- Job: shield the front edge of a drone's lower plate when it lands nose first.
- Datum: midway between the plate's two front screws, on its underside. The screws are 12.75 mm to either side.
- The plate is 2 mm thick and 31.6 mm wide. Its edge lies 3.8 mm ahead of the screws between 9 and 14.4 mm out, and drops back to 0.6 mm ahead in the middle 11 mm. Its corners are rounded to 1.5 mm and its upper edge has a 0.4 mm chamfer, which leaves each of the two forward edges a flat of 4.2 x 1.6 mm.
- Two M3 x 8 button-head screws (head 5.7 x 1.65) come from below and must still enter 4 mm into the part above the plate.
- The floor is 9 mm under the plate.
- Worst knock: a 0.52 kg craft at 50 g, or 255 N.
- Grass, grit, 0 to 40 °C.
- 2,000 needed yearly.

The plate's edge needs something in front of it that squashes and comes back, so this is a TPU moulding.

It is a shallow tray, 3 mm thick under the plate with a 2 mm lip around the front and sides. The plate drops in with 0.2 mm of play, which leaves about 1.1 mm of TPU in front and 1.2 mm at the sides. A 255 N knock on the flats of the two forward edges, 2 x 4.2 x 1.6 mm, is 19 MPa. The lip will squash there; whether it tears is to be tested.

The screws fix the thickness. An M3 x 8 that must enter 4 mm beyond a 2 mm plate has 2 mm left for the bumper, so the heads sink 1 mm into 6 mm seats. They still stand 0.65 mm proud, well off the floor.

All openings face up or down, so a plain two-part mould makes it. The lower edge has a 0.4 mm chamfer.

The part in FreeCAD (millimetres):

```python
"""Chin bumper. The nose points to -y and z = 0 is the bumper's underside; the brief's datum lies at (0, -53.6, 3)."""

import math
import FreeCAD as App
import Part
from FreeCAD import Vector

PLATE_T = 2
EDGE_BREAK = 0.4
POST_X = 12.75
NOSE_Y = -53.6
M3_CLEAR = 3.2
BUMPER_T, BUMPER_SINK, HEAD_SEAT_D = 3, 1, 6
GUARD_PLAY = 0.2


def path(corners, radius):
    """Lines through the corners (x, y) or (x, y, radius), joined by tangent arcs."""
    points, turns = [Vector(c[0], c[1], 0) for c in corners], []
    for k, (corner, p) in enumerate(zip(corners, points)):
        r = corner[2] if len(corner) > 2 else radius
        a = (points[k - 1] - p).normalize()
        b = (points[(k + 1) % len(points)] - p).normalize()
        half = a.getAngle(b) / 2
        middle = p + (a + b).normalize() * (r / math.sin(half) - r)
        turns.append((p + a * (r / math.tan(half)), middle, p + b * (r / math.tan(half))))
    edges = []
    for k, (start, middle, end) in enumerate(turns):
        edges.append(Part.Arc(start, middle, end).toShape())
        onward = turns[(k + 1) % len(turns)][0]
        if (onward - end).Length > 1e-6:
            edges.append(Part.LineSegment(end, onward).toShape())
    return Part.Wire(edges)


def outline(corners, radius=0):
    """The face inside a closed path; its normal is +z."""
    return Part.Face(path(corners, radius))


def across_y(half):
    """A half outline and its mirror image across the y axis."""
    return [*half, *((-c[0], *c[1:]) for c in reversed(half))]


def deck_outline():
    """The nose end of the deck, run on past the back of the bumper."""
    return outline(across_y([(5.5, -54.2), (9, -57.4), (14.4, -57.4), (15.8, -55.9), (15.8, -47)]), 1.5)


plan = outline(across_y([(5, -55.6, 5), (8.5, -58.7, 1.5), (14.9, -58.7, 1.5), (17.2, -56.3, 1.5), (17.2, -49, 0.5), (9, -49, 1), (6, -51.5, 2)]))
seat = deck_outline().makeOffset2D(GUARD_PLAY)

bumper = plan.extrude(Vector(0, 0, BUMPER_T + PLATE_T))
bumper = bumper.makeChamfer(EDGE_BREAK, [e for e in bumper.Edges if e.CenterOfMass.z < 1e-4])

seat.translate(Vector(0, 0, BUMPER_T))
bumper = bumper.cut(seat.extrude(Vector(0, 0, PLATE_T)))

for x in (-POST_X, POST_X):
    post = Vector(x, NOSE_Y, 0)
    bumper = bumper.cut(Part.makeCylinder(M3_CLEAR / 2, BUMPER_T + PLATE_T, post))
    bumper = bumper.cut(Part.makeCylinder(HEAD_SEAT_D / 2, BUMPER_SINK, post))

result = bumper
Part.show(result)
```
